Needed: the link between a gripper's stem and its air manifold, 500 a year. Datum: the manifold's top face, on the gripper's axis.
- Manifold: a three-sided body with flat faces 17.5 mm from the axis at 30°, 150° and 270°. Each face has two M3 threads, 5 mm deep, 20 mm apart and 6 mm below the datum.
- Between them, 8 mm down, is an air port. A fitting with a 10 mm hexagon must screw into any of the three. A flange begins 19 mm down.
- Stem: its foot sits 9 mm above the datum, with a 15.96 mm pilot 4 mm long. It has M4 threads, 6 mm deep, on a 30 mm circle at 60°, 150°, 240° and 330°, and a 3.04 mm radial slot, 3.8 deep, at 14 mm radius and 285°.
- The manifold must sit without rocking or turning. A knock of 100 N may hit the hand 33.5 mm below the datum.

Flat faces with threads in them suggest gripping the manifold from outside, which leaves its top free of screws. The yoke is a 50 mm disc with a pair of lugs hanging over each face.

The lugs reach down 11 mm, past the screws and clear of the flange. They are 3.95 mm thick, so an M3 x 8 screw still gets 4 mm of thread. The fork between each pair is 13 mm wide, and the fitting's hexagon measures 11.5 mm over its corners.

The lugs clear the faces by 0.05 mm each. That lets the parts slide together, and the side screws then spring the lug ends in until they bear.

In the 9 mm disc, 4.5 mm counterbores sink the M4 heads above the manifold. A 16 mm bore takes the pilot, and a pressed 3 mm dowel sets the angle.

I mill it from 6061-T6. Lugs, outline and bore are cut in one set-up, so the hand hangs true to the stem.

The part in FreeCAD (millimetres):

```python
"""Yoke."""

import FreeCAD as App
import Part
from FreeCAD import Vector
from math import cos, radians, sin, tan

EDGE = 0.3  # edge break
LEAD = 0.5  # lead-in chamfer
M3 = 3
M4 = 4
M6 = 6
CLEAR = {M3: 3.4, M4: 4.5, M6: 6.6}  # clearance holes
FINGER_ANGLES = (90, 210, 330)
FACE_ANGLES = (270, 30, 150)  # the manifold's faces, each opposite a finger
LOCK_ANGLE = 195
PIN_PRESS_D = 2.98
FOOT_PCD, FOOT_SCREW_ANGLES = 30, (45, 135, 225, 315)
PILOT_D = 16
FOOT_DOWEL_R = 14
YOKE_D, YOKE_H, YOKE_CHAMFER, YOKE_FLAT = 50, 9, 1, 21.5
LUG_L, LUG_W, FORK_W, LUG_CHAMFER, FORK_CHAMFER = 11, 31, 13, 3, 1
LUG_EDGE = 0.4
LUG_PLAY = 0.05  # on each face, 0.01 to 0.09 as milled; the side screws spring the lugs' ends in until they bear
YOKE_CBORE_D, YOKE_CBORE_H = 8, 4.5
SIDE_SCREW_PITCH, SIDE_SCREW_DROP = 20, 6
BODY_FACE = 17.5
DOWEL_DEPTH = 5
UP = Vector(0, 0, 1)
DOWN = Vector(0, 0, -1)


def polar(r, angle, z=0):
    return Vector(r * cos(radians(angle)), r * sin(radians(angle)), z)


def side_plane(angle, r, z):
    """A plane that faces outward at that azimuth, with its y axis up."""
    return App.Placement(polar(r, angle, z), App.Rotation(polar(1, angle + 90), UP, polar(1, angle), "ZXY"))


SIDE_SCREWS = [(-SIDE_SCREW_PITCH / 2, 0), (SIDE_SCREW_PITCH / 2, 0)]
YOKE_SCREWS = [polar(FOOT_PCD / 2, a + LOCK_ANGLE) for a in FOOT_SCREW_ANGLES]
YOKE_DOWEL = polar(FOOT_DOWEL_R, 90 + LOCK_ANGLE, YOKE_H)


def polygon(plane, corners):
    """A closed wire from (x, y) corners on a plane."""
    points = [plane.multVec(Vector(x, y, 0)) for x, y in corners]
    return Part.makePolygon(points + points[:1])


def turned(*corners):
    """A solid from the (radius, z) corners of its half section, revolved about Z."""
    points = [Vector(x, 0, z) for x, z in corners]
    half = Part.Face(Part.makePolygon(points + points[:1]))
    return half.revolve(Vector(0, 0, 0), UP, 360)


def fork_outline(plane, grow=0):
    """The fork and the room below its two lugs, as seen on a flat of the yoke, grown by an offset."""
    fork, side = FORK_W / 2, LUG_W / 2
    miter = grow * tan(radians(22.5))  # at the ends of the fork's 45 degree chamfers
    half = [
        (fork + grow, grow),
        (fork + grow, FORK_CHAMFER - LUG_L + miter),
        (fork + FORK_CHAMFER + miter, grow - LUG_L),
        (side + grow, grow - LUG_L),
        (side + grow, -2 * LUG_L - grow),
    ]
    return polygon(plane, [(-x, y) for x, y in half] + half[::-1])


def countersunk_hole(position, radius, sink_radius, depth):
    """A hole down from that position, with a 90 degree countersink."""
    hole = Part.makeCylinder(radius, depth, position, DOWN)
    return hole.fuse(Part.makeCone(sink_radius, 0, sink_radius, position, DOWN))


inner, outer, fork = BODY_FACE + LUG_PLAY, LUG_W / 2, FORK_W / 2

# a triangle with the three flats; its corners are turned off below
corners = [polar(2 * YOKE_FLAT, a) for a in FINGER_ANGLES]
yoke = Part.Face(Part.makePolygon(corners + corners[:1])).extrude(Vector(0, 0, YOKE_H))
yoke = yoke.makeChamfer(LUG_EDGE, [e for e in yoke.Edges if abs(e.CenterOfMass.z - YOKE_H) < 1e-4])

for angle in FACE_ANGLES:
    lug = [
        (fork, 0), (fork, FORK_CHAMFER - LUG_L), (fork + FORK_CHAMFER, -LUG_L), (outer - LUG_CHAMFER, -LUG_L),
        (outer, LUG_CHAMFER - LUG_L), (outer, 0)]
    plane = side_plane(angle, inner, 0)
    lugs = [
        Part.Face(polygon(plane, [(side * x, y) for x, y in lug])).extrude(polar(YOKE_FLAT - inner, angle))
        for side in (1, -1)]
    yoke = yoke.multiFuse(lugs).removeSplitter()

    lead = polygon(side_plane(angle + 90, -outer, -LUG_L), [(-inner, 0), (-inner, LEAD), (-inner - LEAD, 0)])
    yoke = yoke.cut(Part.Face(lead).extrude(polar(2 * outer, angle + 90)))

    fork_edge = Part.makeLoft([
        fork_outline(side_plane(angle, YOKE_FLAT - LUG_EDGE, 0)),
        fork_outline(side_plane(angle, YOKE_FLAT, 0), LUG_EDGE)], True, True)
    yoke = yoke.cut(fork_edge)

    plane = side_plane(angle, YOKE_FLAT, -SIDE_SCREW_DROP)
    for x, y in SIDE_SCREWS:
        yoke = yoke.cut(Part.makeCylinder(
            CLEAR[M3] / 2, YOKE_FLAT - inner, plane.multVec(Vector(x, y, 0)), polar(-1, angle)))

r = YOKE_D / 2
yoke = yoke.common(turned(
    (0, -LUG_L), (r, -LUG_L), (r, YOKE_H - YOKE_CHAMFER), (r - YOKE_CHAMFER, YOKE_H), (0, YOKE_H)))
yoke = yoke.cut(countersunk_hole(Vector(0, 0, YOKE_H), PILOT_D / 2, PILOT_D / 2 + LEAD, YOKE_H))
for position in YOKE_SCREWS:
    yoke = yoke.cut(Part.makeCylinder(YOKE_CBORE_D / 2, YOKE_CBORE_H, position))
    yoke = yoke.cut(Part.makeCylinder(CLEAR[M4] / 2, YOKE_H, position))
yoke = yoke.cut(countersunk_hole(YOKE_DOWEL, PIN_PRESS_D / 2, PIN_PRESS_D / 2 + EDGE, DOWEL_DEPTH))

result = yoke.removeSplitter()
Part.show(result)
```
